This is the lid of the narrow housing at one end of a roller cart. Measure from the middle of its deck-side edge. The end wall's outer face is 244 mm away and the side walls' outer faces are 900 mm to each side; the wall's corners have an 11 mm outer radius. The lid lies on the wall's upper edge and is welded to it. A pallet guide runs along the deck side, bolted to three tapped blocks that are welded on top of the lid, 30 mm from the edge at 0 and ±700 mm. A closing plate is welded under that edge.

M10 screws hold it to four brackets 59 mm from the edge, at ±180 and ±860 mm. M20 lifting eyes must be fitted through it at 156 mm, ±512 mm, into caps just below. Sensor profiles on top need M6 screws from below at 216 mm, ±480 and ±820 mm. People will step on it, so allow 1 kN. It is painted with the housing, 60 a year.

Everything here is a flat outline with holes, so one laser-cut S235 plate needs no folding. It measures 244 × 1800 mm, and its two outer corners have the wall's 11 mm radius, so the edges run flush for the weld.

The guide and the closing plate stiffen the deck-side edge, so the lid spans about 235 mm from there to the end wall. A 1 kN footstep in the middle, carried by a 200 mm strip, gives 59 N m. In 5 mm plate that is about 70 MPa.

Round clearance holes take the screws, 11 mm for M10 and 6.6 mm for M6. The lifting openings are 72 mm square, which gives an eye bolt's collar room to turn and lets fingers start the thread. The outline and the square openings are broken by 0.3 mm on the upper side, where hands meet them.

The model, in FreeCAD:

```python
"""Small top. X is measured from the cart's far end, so the deck-side edge lies at x = 2056, with its middle at y = 0; z = 0 is the underside."""

import FreeCAD as App
import Part
from FreeCAD import Vector

SIDES = (-1, 1)
CLEAR = {3: 3.4, 4: 4.5, 5: 5.5, 6: 6.6, 8: 9, 10: 11, 12: 13.5, 16: 17.5}  # ISO 273 medium
LENGTH = 2300
WIDTH = 1800
SKIN = 5
SKIN_R = 6
EDGE_BREAK = 0.3  # ground on the cut edges that a hand meets, on pieces too large to tumble
DECK = (730, 2056)  # the open deck between the housings
HATCH = 72  # square openings over the lifting points
PROFILE_LENGTH = 492
PROFILE_CAP = 4
PROFILE_X, PROFILE_SCREW = (555, 2272), 170
PROFILE_Y = WIDTH / 2 - PROFILE_CAP - PROFILE_LENGTH / 2
FORK_X = (430, 1480)
WEB_X = (640, 2100)  # inner faces of the roller beams
LIFT_X = (FORK_X[0], 2212)
LIFT_Y = 512
TOP_SCREW_BACK, TOP_SCREW_Y = 15, (-860, -180, 180, 860)


def upright_edges(shape):
    return [e for e in shape.Edges if abs(e.Vertexes[0].Z - e.Vertexes[-1].Z) > SKIN / 2]


def cut_edges(panel):
    """The outline and the windows of a panel, on the upper side of its sheet."""
    return [e for e in panel.Edges if e.CenterOfMass.z > SKIN - 0.01 and len(e.Vertexes) == 2]


HALF = WIDTH / 2
PROFILE_SCREWS = [a * PROFILE_Y + b * PROFILE_SCREW for a in SIDES for b in SIDES]


def top_cuts(end):
    cuts = []
    for s in SIDES:
        corner = Vector(LIFT_X[end] - HATCH / 2, s * LIFT_Y - HATCH / 2, 0)
        window = Part.makeBox(HATCH, HATCH, SKIN, corner)
        cuts.append(window.makeFillet(3, upright_edges(window)))
    for y in PROFILE_SCREWS:
        cuts.append(Part.makeCylinder(CLEAR[6] / 2, SKIN, Vector(PROFILE_X[end], y, 0)))
    for y in TOP_SCREW_Y:
        x = WEB_X[end] + SIDES[end] * TOP_SCREW_BACK
        cuts.append(Part.makeCylinder(CLEAR[10] / 2, SKIN, Vector(x, y, 0)))
    return cuts


as_cut = False

top = Part.makeBox(LENGTH - DECK[1], WIDTH, SKIN, Vector(DECK[1], -HALF, 0))
top = top.makeFillet(SKIN + SKIN_R, [e for e in upright_edges(top) if e.CenterOfMass.x > LENGTH - 1])
top = top.cut(top_cuts(1))
if not as_cut:
    top = top.makeChamfer(EDGE_BREAK, cut_edges(top))

result = top
Part.show(result)
```
